- One at each end of a microscope's focus shaft: a bearing for the shaft and, on the right, a post for the friction brake around it.
- Datum: the frame's seat face; outward is positive.
- Frame: 12 mm bore. On the right, an M3 set screw points at the axis 5.5 mm inside the seat.
- Shaft: stainless, 6.46 mm. Its hub's inner face turns at 13.2 mm.
- Brake, from the frame outward: an adjusting ring with an M14 x 0.75 thread, 5.15 mm long, that needs 0.5 mm of travel from the seat; a washer plate at 6.5 to 8 mm that must not turn; a ring gear with a 15.7 mm bore at 8 to 9.3 mm, pressed outward with about 100 N.
- A forced knob loads the shaft with 250 N, shared by two bushes.
- Greased; 4,000 a year.

Everything on this post is threaded on from the frame end, so the diameters grow outward: 11.97 mm spigot, M14 thread, 15.5 mm journal, 17.4 mm flange. The flange starts at 9.3 mm and takes the ring gear's thrust.

Brass C360 runs well on a greased stainless shaft, and it turns and reams cleanly. The bore is 6.5 mm over 24 mm of length. 125 N on it is 125 / (6.5 x 24.15) = 0.8 MPa.

The journal begins at 5.65 mm. The adjusting ring meets that step after exactly 0.5 mm of travel, so no separate stop is needed. Two flats 14.1 mm apart key the washer plate, and they just clear the 14 mm thread.

A dimple 3.05 mm wide and 1 mm deep takes the set screw's tip on the right; the left bush is cemented in. The outer end narrows to 10 mm and stops at 13.15 mm, which leaves the hub 0.05 mm of float.

The part in build123d (millimetres):

```python
"""Focus bush."""

from functools import cache
from math import cos, radians, sin
from build123d import *

CUT, KEEP = Mode.SUBTRACT, Mode.INTERSECT
UP = (0, 0, 1)
BUSH_FLATS = 14.1
BUSH_LOCK = -5.5
BACK_LEAN = 8.3


def polar(r, angle):
    return r * cos(radians(angle)), r * sin(radians(angle))


def drilled(d, depth, along, points, **more):
    return [dict(at=tuple(p), along=tuple(along), d=d, depth=depth, **more) for p in points]


def spot(place, *point):
    return tuple((place * Pos(*point)).position)


def way(place, direction=UP):
    return tuple(Vector(spot(place, *direction)) - place.position)


def radial(holes, d, depth, r, angle, z, place=Pos()):
    """A hole toward the place's Z axis."""
    return holes(d, depth, way(place, (*polar(-1, angle), 0)), [spot(place, *polar(r, angle), z)])


BUSH_DIMPLE = radial(drilled, 3.05, 1, 6, -BACK_LEAN, BUSH_LOCK)


def polygon(points, r=0):
    with BuildSketch() as sketch:
        Polygon(*points, align=None)
        if r:
            fillet(sketch.vertices(), r)
    return sketch.sketch


def prism(outline, z0, z1, plane=Plane.XY, taper=0, mode=Mode.ADD):
    """Extrudes a sketch, or the polygon through some points, from z0 to z1 over the plane."""
    sketch = polygon(outline) if isinstance(outline, list) else outline
    return extrude(plane.offset(z0) * sketch, abs(z1 - z0), plane.z_dir * (1 if z1 > z0 else -1), taper=taper, mode=mode)


def rectangle(x0, x1, y0, y1, r=0):
    return polygon([(x0, y0), (x1, y0), (x1, y1), (x0, y1)], r)


@cache
def turned(*profile, edge=0.2):
    """A round piece from (diameter, z) or (diameter, z, radius) points; its square outer edges are broken."""
    points = [Vector(p[0] / 2, p[1]) for p in profile]
    face = polygon(points).face()

    def square(k):
        a, b = points[k - 1] - points[k], points[(k + 1) % len(points)] - points[k]
        return (a + b).X < 0 and abs(a.dot(b)) < 1e-6 and min(a.length, b.length) > 2.6 * edge and face.is_inside(points[k] + (a.normalized() + b.normalized()) / 50)

    with BuildPart() as piece:
        with BuildSketch(Plane.XZ) as section:
            add(face)
            corners = [section.vertices().sort_by_distance(p)[0] for k, p in enumerate(points) if edge and len(profile[k]) == 2 and square(k)]
            if corners:
                chamfer(corners, edge)
            for d, z, radius in (p for p in profile if len(p) == 3):
                fillet(section.vertices().sort_by_distance((d / 2, z))[0], radius)
        revolve(axis=Axis.Z)
    return piece.part


def mouth(hole):
    """The place of a hole's mouth, Z pointing out of it."""
    return Location(Plane(hole["at"], z_dir=-Vector(hole["along"])))


def hole_shape(h):
    d, depth, wide = h["d"], h["depth"], h.get("tap", h.get("ream", h["d"]))
    step, sunk = h.get("tap_depth", depth - 0.5), h.get("countersink", wide)
    profile = [(0, 0.5), (sunk, 0.5), (sunk, 0), (wide, (wide - sunk) / 2), (wide, -step), (d, -step), (d, -depth), (0, -depth - 0.3 * d)]
    return turned(*dict.fromkeys(profile), edge=0)


def drill(holes):
    add([mouth(hole) * hole_shape(hole) for hole in holes], mode=CUT)


def bush_blank():
    return turned((6.5, -11), (11.97, -11), (11.97, 0), (14, 0), (14, 4.4), (13, 4.4), (13, 5.65), (15.5, 5.65), (15.5, 9.3), (17.4, 9.3), (17.4, 11.3), (10, 11.3), (10, 13.15), (6.5, 13.15), edge=0)


with BuildPart() as bush:
    add(bush_blank())
    prism(rectangle(-10, 10, -BUSH_FLATS / 2, BUSH_FLATS / 2), -12, 14, mode=KEEP)
    drill(BUSH_DIMPLE)

result = bush.part
```
